- Hollow pillar of a speed control: joins a swivelling elbow to a cylinder's port. Heights count from the port face.
- Port: M5 × 0.8, 5 mm deep, under a 1 mm washer with a 6.3 mm hole. Tightened by spanner to 1.5 N·m.
- Elbow: from 1.1 to 12.2 mm; bore 7.5 mm up to 6.55, 8 mm above 7. Its air enters at 6.8 to 8.4. One O-ring of 1 mm cord seals it below, one above.
- Cup seal: 4.5 mm bore, heel 1.1 mm thick with its top at 7. It passes air downward only and is pushed up by 1.6 MPa.
- Needle: shuts a 2 mm seat at height 7; its O-ring runs in a 3.5 mm bore.
- Needle guide: 6.03 mm press diameter, 2.5 mm long, 7 mm flange resting at height 16.
- 40,000 a year.

The seats are coaxial, so the stem is turned from hexagon bar in free-cutting C360, with guide seat, needle bore and valve seat cut in one chucking. The 8 mm hexagon takes the spanner, and its corners keep the elbow on.

Tightening loads the stud with 1.5 / (0.2 × 0.005) = 1500 N. The 3.9 mm neck round the 2 mm bore has 8.8 mm², or 170 MPa in tension, the weakest place. Above the washer a solid shoulder 1.4 mm thick takes the same force at 57 MPa in shear, before the first groove begins.

The shank is 0.1 mm under each elbow bore. Groove roots of 6 and 6.5 mm squeeze the cords by 0.25 mm. The cup seal sits on a 4.6 mm root under a 7.2 mm land that stops it blowing upward. Two chambers, 5.3 mm across, lie below and above it, with cross holes of 1.2 mm at 4.8 and 1.4 mm at 8.2, on either side of the needle's seat.

The model, in OpenSCAD:

```openscad
// Stem.

$fn = 96;
EPS = 0.01;

LEAD_IN = 0.3;
DRILL_POINT = 140;
PORT_THREAD = 5;
WASHER_THICKNESS = 1;
// the short stud of an M5 air fitting, for 1 to 1.5 N m
STEM_TIP = -3.8;
STUD_CHAMFER = 0.5;
STEM_RELIEF_D = 3.9;
STEM_RELIEF_WIDTH = 1.2;
STUD_THREAD_END = WASHER_THICKNESS - STEM_RELIEF_WIDTH;
// for an 8 mm spanner
HEXAGON = 8;
HEXAGON_BOTTOM = 12.3;
STEM_TOP = 16;
HEXAGON_CROWN_D = 7.8;
// sealing bores, without draft
LOWER_BORE = 7.5;
UPPER_BORE = 8;
SWIVEL_PLAY = 0.1;
STEM_LOWER_D = LOWER_BORE - SWIVEL_PLAY;
STEM_UPPER_D = UPPER_BORE - SWIVEL_PLAY;
O_RING_CORD = 1;
O_RING_SQUEEZE = 0.25;  // 0.2 of squeeze is left when the tube pulls the elbow over
O_GROOVE_WIDTH = 1.3;
// also the grooves' roots
LOWER_RING_ID = LOWER_BORE - 2 * (O_RING_CORD - O_RING_SQUEEZE);
UPPER_RING_ID = UPPER_BORE - 2 * (O_RING_CORD - O_RING_SQUEEZE);
STEM_SHOULDER = 1.4;  // solid brass between the washer and the lower groove, for the stud's 1500 N
LOWER_RING_AT = WASHER_THICKNESS + STEM_SHOULDER + O_GROOVE_WIDTH / 2;
UPPER_RING_AT = 10.5;
CHAMBER_D = 5.3;
LOWER_CHAMBER = [4.1, 5.8];
UPPER_CHAMBER = [7.4, 9.1];
// the land behind the check seal keeps it from blowing through
CHECK_GROOVE_D = 4.6;
CHECK_GROOVE_TOP = 7;
CHECK_BACK_D = 7.2;
CROSS_HOLES = [[1.2, 4.8], [1.4, 8.2]];  // diameter and height, below and above the needle's seat
// the upper edge of the stem's bore is the needle's seat
STEM_BORE = 2;
NEEDLE_BORE = 3.5;
NEEDLE_BORE_FLOOR = 7.3;
NEEDLE_SEAT = NEEDLE_BORE_FLOOR - (NEEDLE_BORE - STEM_BORE) / 2 / tan(DRILL_POINT / 2);
GUIDE_SEAT_D = 6;
GUIDE_LENGTH = 2.5;
GUIDE_FLOOR = STEM_TOP - GUIDE_LENGTH - 0.1;  // the guide stops on its flange
ELBOW_D = 10;

// The half section of a round piece, from [diameter, z] corners.
module half_section(corners) {
    polygon([for (c = corners) [c[0] / 2, c[1]]]);
}

// The half section of a plain ring or groove.
module band(inner_d, outer_d, z0, z1) {
    half_section([[inner_d, z0], [outer_d, z0], [outer_d, z1], [inner_d, z1]]);
}

// Root diameter, bottom and top of each groove round the stem.
function stem_grooves() =
    let (half = O_GROOVE_WIDTH / 2)
    [
        [LOWER_RING_ID, LOWER_RING_AT - half, LOWER_RING_AT + half],
        [CHAMBER_D, LOWER_CHAMBER[0], LOWER_CHAMBER[1]],
        [CHECK_GROOVE_D, LOWER_CHAMBER[1], CHECK_GROOVE_TOP],
        [CHECK_BACK_D, CHECK_GROOVE_TOP, UPPER_CHAMBER[0]],
        [CHAMBER_D, UPPER_CHAMBER[0], UPPER_CHAMBER[1]],
        [UPPER_RING_ID, UPPER_RING_AT - half, UPPER_RING_AT + half]
    ];

// The 30 degree chamfer on the hexagon, as [diameter, z].
function hexagon_crown() = [
    [HEXAGON_CROWN_D, STEM_TOP],
    [ELBOW_D, STEM_TOP - (ELBOW_D - HEXAGON_CROWN_D) / 2 * tan(30)]
];

// The seat of the needle's guide, and the chamfer that leads the needle's O-ring into its bore.
function guide_seat() = [
    [GUIDE_SEAT_D + 2 * LEAD_IN, STEM_TOP],
    [GUIDE_SEAT_D, STEM_TOP - LEAD_IN],
    [GUIDE_SEAT_D, GUIDE_FLOOR],
    [NEEDLE_BORE + 2 * LEAD_IN, GUIDE_FLOOR],
    [NEEDLE_BORE, GUIDE_FLOOR - LEAD_IN]
];

module hexagon() {
    difference() {
        translate([0, 0, HEXAGON_BOTTOM])
            cylinder(h = STEM_TOP - HEXAGON_BOTTOM, d = HEXAGON / cos(30), $fn = 6);
        rotate_extrude()
            half_section(concat(
                hexagon_crown(),
                [[ELBOW_D, STEM_TOP + EPS], [HEXAGON_CROWN_D, STEM_TOP + EPS]]
            ));
    }
}

// Swivel shank and M5 stud
module shank() {
    rotate_extrude()
        difference() {
            half_section([
                [0, STEM_TIP],
                [PORT_THREAD - 2 * STUD_CHAMFER, STEM_TIP],
                [PORT_THREAD, STEM_TIP + STUD_CHAMFER],
                [PORT_THREAD, STUD_THREAD_END],
                [STEM_RELIEF_D, STUD_THREAD_END],
                [STEM_RELIEF_D, WASHER_THICKNESS],
                [STEM_LOWER_D, WASHER_THICKNESS],
                [STEM_LOWER_D, UPPER_CHAMBER[1]],
                [STEM_UPPER_D, UPPER_CHAMBER[1]],
                [STEM_UPPER_D, HEXAGON_BOTTOM + EPS],
                [0, HEXAGON_BOTTOM + EPS]
            ]);
            for (g = stem_grooves())
                band(g[0], ELBOW_D, g[1], g[2]);
        }
}

// Guide seat, needle bore, valve seat and the way down to the port
module bore() {
    rotate_extrude()
        half_section(concat(
            [[0, STEM_TOP + EPS], [GUIDE_SEAT_D + 2 * LEAD_IN, STEM_TOP + EPS]],
            guide_seat(),
            [
                [NEEDLE_BORE, NEEDLE_BORE_FLOOR],
                [STEM_BORE, NEEDLE_SEAT],
                [STEM_BORE, STEM_TIP - EPS],
                [0, STEM_TIP - EPS]
            ]
        ));
}

difference() {
    union() {
        hexagon();
        shank();
    }
    bore();
    for (hole = CROSS_HOLES)
        translate([0, 0, hole[1]])
            rotate([0, 90, 0])
                cylinder(h = ELBOW_D, d = hole[0], center = true);
}
```
